Six cross members a year are needed for the belly of a deep-sea rover, where they carry its pressure housings. Each joins the feet of two upright 50 mm tubes with 3 mm walls, whose axes stand 330 mm either side of the middle and meet the member's axis at right angles; the corners are to be flush. Housing saddles sit on top, each held by two vertical M10 bolts that pass right through the member, at 30 and 240 mm either side of the middle. In a crane at 3 g each of two housings presses down with 1,100 N, 135 mm from the middle. The member lies in seawater at up to 610 bar for a year and can't be reached for painting.

I use the uprights' own section, 50 mm tube with a 3 mm wall, so that a 45 degree mitre at each end gives a flush corner to weld. Grade 2 titanium welds well and needs no paint in the sea. The tube is sawn to 710 mm on its long lower side.

Taken as simply supported, it bends with 1,100 x 195 mm = 215 N m between the housings. The four 11 mm bolt holes go through top and bottom, where bending is highest, and bring the section modulus down from 4,900 to about 3,450 mm³. That makes 62 MPa, against a yield of 275.

The same holes flood the tube, through the 1 mm of play round their bolts. So the wall never has to carry the depth.

The part in build123d (millimetres):

```python
"""Bottom tube. It is drawn from one upright's axis, x = 0, to the other's, x = 660. Its underside faces -y, so the vertical bolt holes run along LEFT."""

import math
from typing import NamedTuple
from build123d import *

DOWN = (0, 0, -1)
LEFT = (0, -1, 0)
SIDES = (-1, 1)
ON_BASE = (Align.CENTER, Align.CENTER, Align.MIN)
CLEAR = {3: 3.4, 4: 4.5, 5: 5.5, 6: 6.6, 8: 9, 10: 11, 12: 13.5}


class Drill(NamedTuple):
    """Holes of one size and direction. With a pitch they are tapped to depth, and drilled on by run_out."""

    spots: list
    along: tuple
    d: float
    depth: float
    pitch: float = 0
    run_out: float = 0
    seat: tuple = ()  # counterbore: diameter, depth
    sink: float = 0  # countersink of 90 degrees: diameter


AXLES = (0, 800, 1600)
TUBE_D, TUBE_WALL, COPE_PLAY, COPE_BACK, FLOOD_D, FLOOD_SINK = 50, 3, 0.1, 10, 8, 9.5
TUBE_R = TUBE_D / 2
EDGE_BREAK = 0.4  # cut edges that a hand, sling or cable meets: large plates and open tube ends are chamfered, small pieces tumbled
DECK_Z, LOWER_Z, KEEL_Z = 870, 575, 400
SIDE_Y, INNER_Y = 842, 330
MIDDLE_X, DECK_HALF = 742, 1190
FRONT_X = MIDDLE_X - DECK_HALF
POST_OFF, RAIL_OVERHANG = 185, 32
POSTS_X = [x + s * POST_OFF for x in AXLES for s in SIDES]
STRUT_LENGTH = math.hypot(SIDE_Y - INNER_Y, DECK_Z - LOWER_Z)
GUARD_X, GUARD_Y, GUARD_POST_Y = -1105, 565, 527
SADDLE_BOLT = 105
HULL_Y = 135
SADDLE_BOLTS_Y = [s * HULL_Y + t * SADDLE_BOLT for s in SIDES for t in SIDES]
MODEM_SCREWS = (-20, 20)  # two screws keep the modem upright
MODEM_Y = 150


class Tube(NamedTuple):
    """A frame tube along x between two nodes. An end is "square", "mitre" (long side at -y), or coped round a tube along "y" or "z"."""

    length: float
    start: str
    end: str
    bolts: tuple = ()
    wall: float = TUBE_WALL


def bolt_holes(places, along=DOWN):
    return Drill([(x, -TUBE_R * along[1], -TUBE_R * along[2]) for x in places], along, CLEAR[10], TUBE_D)


TUBES = {
    "Side rail": Tube(2 * DECK_HALF, "mitre", "mitre"),
    "End tube": Tube(2 * SIDE_Y, "mitre", "mitre", (bolt_holes([SIDE_Y]), bolt_holes([SIDE_Y + MODEM_Y + y for y in MODEM_SCREWS], LEFT))),
    "Middle tube": Tube(2 * SIDE_Y, "z", "z", wall=4),
    "Inner rail": Tube(DECK_HALF, "z", "z"),
    "Lower rail": Tube(POSTS_X[-1] - POSTS_X[0] + 2 * RAIL_OVERHANG, "square", "square", wall=5),
    "Chassis post": Tube(LOWER_Z - KEEL_Z, "mitre", "z"),
    "Bottom tube": Tube(2 * INNER_Y, "mitre", "mitre", (bolt_holes([INNER_Y + y for y in SADDLE_BOLTS_Y], LEFT),)),
    "Strut": Tube(STRUT_LENGTH, "z", "z"),
    "Keel": Tube(POSTS_X[0] - GUARD_X, "z", "z"),
    "Guard side": Tube(FRONT_X - GUARD_X, "mitre", "y"),
    "Guard front": Tube(2 * GUARD_Y, "mitre", "mitre"),
    "Guard post": Tube(DECK_Z - KEEL_Z, "mitre", "y"),
    "Guard sill": Tube(2 * GUARD_POST_Y, "mitre", "mitre"),
}


def drill(*sets):
    for holes in sets:
        with Locations(*[Plane(spot, z_dir=holes.along) for spot in holes.spots]):
            Cylinder(holes.d / 2, holes.depth, align=ON_BASE, mode=Mode.SUBTRACT)
            if holes.run_out:
                Cylinder(core_of(holes) / 2, holes.depth + holes.run_out, align=ON_BASE, mode=Mode.SUBTRACT)
            if holes.seat:
                Cylinder(holes.seat[0] / 2, holes.seat[1], align=ON_BASE, mode=Mode.SUBTRACT)
            if holes.sink:
                Cone(holes.sink / 2, 0, holes.sink / 2, align=ON_BASE, mode=Mode.SUBTRACT)


def core_of(holes):
    """The tap drill of a thread."""
    return round((holes.d - holes.pitch) * 20) / 20


def cope_axis(tube):
    return LEFT if "y" in (tube.start, tube.end) else DOWN


def flood_holes(tube):
    """Every closed tube floods and drains. Each wall is drilled and countersunk from outside."""
    if tube.start == "square" or tube.bolts or tube.length < 200:
        return ()
    along, places = cope_axis(tube), [tube.length - 120] + [120] * (tube.length > 700)
    ways = [(0, s * along[1], s * along[2]) for s in SIDES]
    return [Drill([(x, -TUBE_R * way[1], -TUBE_R * way[2]) for x in places], way, FLOOD_D, 2 * tube.wall, sink=FLOOD_SINK) for way in ways]


tube = TUBES["Bottom tube"]

past = {"square": 0, "mitre": TUBE_R, "y": -COPE_BACK, "z": -COPE_BACK}
with BuildPart() as piece:
    with BuildSketch(Plane.YZ.offset(-past[tube.start])):
        Circle(TUBE_R)
        Circle(TUBE_R - tube.wall, mode=Mode.SUBTRACT)
    extrude(amount=tube.length + past[tube.start] + past[tube.end])
    for kind, x, way in ((tube.start, 0, 1), (tube.end, tube.length, -1)):
        if kind == "mitre":
            split(bisect_by=Plane((x, 0, 0), z_dir=(way, -1, 0)))
        elif kind == "square":
            chamfer(piece.edges().filter_by_position(Axis.X, x - 0.1, x + 0.1), EDGE_BREAK)
        else:
            with Locations(Plane((x, 0, 0), z_dir=cope_axis(tube))):
                Cylinder(TUBE_R + COPE_PLAY, 2 * TUBE_D, mode=Mode.SUBTRACT)
    drill(*tube.bolts, *flood_holes(tube))

result = piece.part
```
